The body is the fixed shell of an indoor IP30 control box, 120 a year, held by four M6 screws at 174 x 196 mm that must go in straight from the front. Depths run from its back outer face and heights from its middle: two closing walls, 199.9 wide and 100.1 deep, stand on the back's inner face with their outer sides at heights of ±125.5; six cord reliefs, 23.4 over their barbs, pass the left wall and snap into the 22.2 mm holes of a plate welded to its inner face, at depth/height 70.1/31, 45.1/15, 20.1/-1 and again 32 lower; two M4 screws pass the right wall at 70.1/-4 and 70.1/-44. A pan door, 210 x 263 inside, rests on the rim; its latch nose at mid-height needs a catch 1.5 mm behind the rim, has a flat reaching to 7.1 mm from the right wall's outer face and pulls with 53 N, while the door's wires cross the left rim.

One strip of 1.52 mm DC01, laser cut and folded, makes back and both sides without a seam. The closing walls plus 0.15 mm play a side and two thicknesses give 203.2 mm width; height is 254 and depth 101.6.

The right rim folds in as a 12.7 mm lip, which overlaps the flat of the latch nose by 5.6 mm. With 53 N at its edge, 9.7 mm from the bend, and only 16 mm of lip working, stress is about 83 MPa. The lip is 150 mm long and ends 23 mm short of the upper and lower screw centres, so a driver passes it.

On the left a hem 210 mm long gives the wires a round edge. Reliefs one thickness wide free the ends of both folds. The column holes are 7.9 mm to forgive placing errors, the cord holes 23.6 mm to let the barbs through, and the side holes 4.5 mm.

CAD program (OpenSCAD, mm):

```openscad
// Body, lying on its back: z is the depth from the back's outer face, y the height from the middle.
// SIDE_Y and the first numbers of ENTRIES run backward from the door's front face, T in front of the rim;
// REAR less such a number is the depth from the back.

$fn = 96;
eps = 0.01;

W = 203.2;
H = 254;
D = 101.6;
T = 1.52;
BEND_R = T;
FOLD = BEND_R + T;
REAR = T + D;
// latch lip on the right wall, short of the mounting screws
LIP = 12.7;
LIP_L = 150;
// the door's loom passes over a hem on the left wall
HEM = 10;
HEM_L = 210;
HEM_R = T / 2;
HEM_FOLD = HEM_R + T;
CLEAR_M4 = 4.5;
// for 1/4 in or M6 screws
MOUNT_D = 7.9;
MOUNT_PITCH = [174, 196];
SIDE_Y = 33;
SIDE_Z = -24;
SIDE_PITCH = 40;
ENTRY_PITCH = 32;
ENTRY_STEP = [25, -16];
ENTRY_FIRST = [33, 31];
ENTRIES = [for (row = [0:1], i = [0:2])
    ENTRY_FIRST + i * ENTRY_STEP - [0, row * ENTRY_PITCH]];
ENTRY_CLEAR = 23.6;

function grid(pitch, at = [0, 0]) =
    [for (j = [1, -1], i = [-1, 1]) at + [i * pitch[0] / 2, j * pitch[1] / 2]];

function pair(at, pitch) = [for (j = [1, -1]) at + [0, j * pitch / 2]];

SIDE_SCREWS = pair([SIDE_Y, SIDE_Z], SIDE_PITCH);

module rounded(size, r) {
    hull()
        for (x = [-1, 1], y = [-1, 1])
            translate([x * (size[0] / 2 - r), y * (size[1] / 2 - r)])
                circle(r);
}

// Closed section of sheet, with outer corners of radius r
module ring(size, r) {
    difference() {
        rounded(size, r);
        rounded(size - [2 * T, 2 * T], r - T);
    }
}

// Section of a sheet folded to a U, open toward +y.
module channel(width, depth) {
    intersection() {
        translate([0, depth]) ring([width, 2 * depth], FOLD);
        translate([-width / 2, 0]) square([width, depth]);
    }
}

module lip() {
    translate([W / 2 - LIP, D - LIP])
        intersection() {
            ring([2 * LIP, 2 * LIP], FOLD);
            square(LIP);
        }
}

module hem() {
    translate([HEM_FOLD - W / 2, D - HEM])
        intersection() {
            ring([2 * HEM_FOLD, 2 * HEM], HEM_FOLD);
            translate([-HEM_FOLD, 0]) square([2 * HEM_FOLD, HEM]);
        }
}

// Extrudes an XZ section to both sides of the middle
module along_y(length) {
    rotate([90, 0, 0])
        linear_extrude(height = length, center = true)
            children();
}

// Room for a fold at the rim, with a relief at each end
module rim_cut(side, length, fold) {
    translate([side * W / 2, 0, D]) {
        cube([2 * T + 2 * eps, length + T, 2 * fold], center = true);
        for (j = [-1, 1])
            translate([0, j * (length + T) / 2, 0])
                cube([2 * T + 2 * eps, T, 2 * fold + T], center = true);
    }
}

module wall_holes(side, places, d) {
    for (p = places)
        translate([side * W / 2, p[1], REAR - p[0]])
            rotate([0, 90, 0])
                cylinder(d = d, h = 4 * T, center = true);
}

difference() {
    union() {
        // Lip and hem are folded from the rims, between reliefs
        difference() {
            along_y(H) channel(W, D);
            rim_cut(1, LIP_L, FOLD);
            rim_cut(-1, HEM_L, HEM_FOLD);
        }
        along_y(LIP_L) lip();
        along_y(HEM_L) hem();
    }
    for (p = grid(MOUNT_PITCH))
        translate([p[0], p[1], -eps])
            cylinder(d = MOUNT_D, h = T + 2 * eps);
    wall_holes(-1, ENTRIES, ENTRY_CLEAR);
    wall_holes(1, SIDE_SCREWS, CLEAR_M4);
}
```
